A mower's petrol tank has a U-shaped shell standing on a flat tray. Its top and the side toward the engine are still open, and this part closes them.

1. The shell is 3 mm aluminium 5052, 225 mm wide inside, 180 mm deep and 405 mm high. Its inner corners have a radius of 4 mm. The tray is of the same alloy.
2. A filler neck with a 50 mm spigot and a 62 mm collar goes in the top.
3. A fuel outlet boss with an 18 mm spigot and a 25 mm collar goes low in the side toward the engine.
4. The tank must stay tight under engine vibration and on slopes of 45 degrees.
5. Nothing may stand out beyond the shell's edges except the neck and the boss.

We build 80 tanks a year.

Two openings meet at one edge, so one folded sheet closes both and saves a seam there. It is 3 mm 5052, the shell's own alloy and thickness, which folds without cracking and TIG-welds evenly to its neighbours. Laser and brake suit 80 a year.

The sheet is 224.6 mm wide and lies between the shell's sides with 0.2 mm of gap at each, close enough to weld without much filler. The lid's front corners are rounded by 4 mm to fit the shell's bends. The fold has a 4 mm inner radius, and the wall runs down to the tray, flush with the shell's edges.

The neck's hole is 50.4 mm and the boss's 18.3 mm, so both spigots locate themselves for welding. The outlet's centre is 25 mm above the tray: low enough to leave only about 1 litre behind on level ground, while its collar stays 12 mm clear of the bottom seam. On a slope of 45 degrees with the engine uphill of the tank, the fuel runs to the far wall, and the outlet draws air with about 4.4 of the tank's 16 litres left. The manual must therefore tell the operator to keep the tank at least half full throughout such work.

CAD program (CadQuery, mm):

```python
"""Fuel tank back."""

import cadquery as cq

TANK_W = 180
TANK_T = 3
TANK_R = 4
TRAY_Z = 541
TRAY_T = 4
TANK_TOP = 950
FUEL_FROM = 455
FUEL_TO = 686
TANK_FLOOR = TRAY_Z + TRAY_T
TANK_H = TANK_TOP - TANK_FLOOR
NECK_D = 50
BOSS_D = 18
FUEL_PORT = (60, 25)


def tank_back(width, depth):
    """Lid and back wall, between the shell's sides."""
    half, edge = width / 2 - TANK_T - 0.2, depth - TANK_T - TANK_R
    bend = TANK_H - TANK_T - TANK_R
    return (
        cq.Workplane("YZ")
        .moveTo(TANK_T, TANK_H)
        .lineTo(edge, TANK_H)
        .tangentArcPoint((depth, bend), relative=False)
        .lineTo(depth, 0)
        .lineTo(depth - TANK_T, 0)
        .lineTo(depth - TANK_T, bend)
        .tangentArcPoint((edge, TANK_H - TANK_T), relative=False)
        .lineTo(TANK_T, TANK_H - TANK_T)
        .close()
        .extrude(half, both=True)
        .edges("|Z and <Y")
        .fillet(TANK_R)
    )


FUEL_NECK = (-50, 90)

result = (
    tank_back(FUEL_TO - FUEL_FROM, TANK_W)
    .copyWorkplane(cq.Workplane("XY", origin=(0, 0, TANK_H)))
    .pushPoints([FUEL_NECK])
    .circle((NECK_D + 0.4) / 2)
    .cutBlind(-TANK_T)
    .copyWorkplane(cq.Workplane("XZ", origin=(0, TANK_W, 0)))
    .pushPoints([FUEL_PORT])
    .circle((BOSS_D + 0.3) / 2)
    .cutBlind(TANK_T)
)
```
